Each bushing of an outdoor 12 kV breaker, six to a breaker and 9,000 a year, is bolted down on a seat that must seal against rain and lie true to the other five, because rigid poles are bolted to the bushings' lower ends. From the centre of the seat's upper face, the bushing brings a 57.2 mm spigot, a flat seal 70 mm across, a resin ring of 75 to 82 mm that lands on the face, and four feet 17 mm across on an 82 mm square, whose M8 bolts reach 7.9 mm below the face; a tube 76.1 mm across carries the seat from below, and on four of the six the hood's surface, tilted 12°, crosses the axis 23.7 mm down. One 630 A conductor passes through, and the line may pull 500 N sideways 295 mm above the face.

What matters here is a flat, well-placed face with four threads. The seat is laser-cut from 12.7 mm plate and welded on its tube; only then is it faced to 9.53 mm, bored and tapped, all six in the welded lid, so weld distortion is cut away. It rings a single 630 A conductor, and stainless 304 doesn't heat in that field as magnetic steel would.

The 58 mm bore leaves 0.4 mm round the spigot. The plate is 102 mm square, and its 10 mm corners run concentric with the bushing's feet, which it supports fully.

At 9.53 mm the plate takes the bolts' 7.9 mm of thread, about one diameter. The pull gives 500 N × 0.295 m = 148 N·m, or 0.9 kN on each of two bolts across 82 mm. The threads lie outside the tube, so they may run right through without opening the tank. On the leaning seats the low edge still clears the hood by about 3 mm.

CAD program (build123d, mm):

```python
"""Bushing seat. Origin in the middle of its underside; the upper face, which takes the bushing, is at z = 9.53."""

from build123d import *

T10 = 9.53
FLANGE_W = 102
FLANGE_PITCH = 82
SEAT_T = T10
SEAT_BORE = 58


def holes(d, *places):
    """Round holes in the sketch that is open."""
    with Locations(*places):
        Circle(d / 2, mode=Mode.SUBTRACT)


with BuildPart() as seat:
    with BuildSketch():
        RectangleRounded(FLANGE_W, FLANGE_W, 10)
        holes(SEAT_BORE, (0, 0))
        holes(8, *GridLocations(FLANGE_PITCH, FLANGE_PITCH, 2, 2))  # tapped M8
    extrude(amount=SEAT_T)

result = seat.part
```
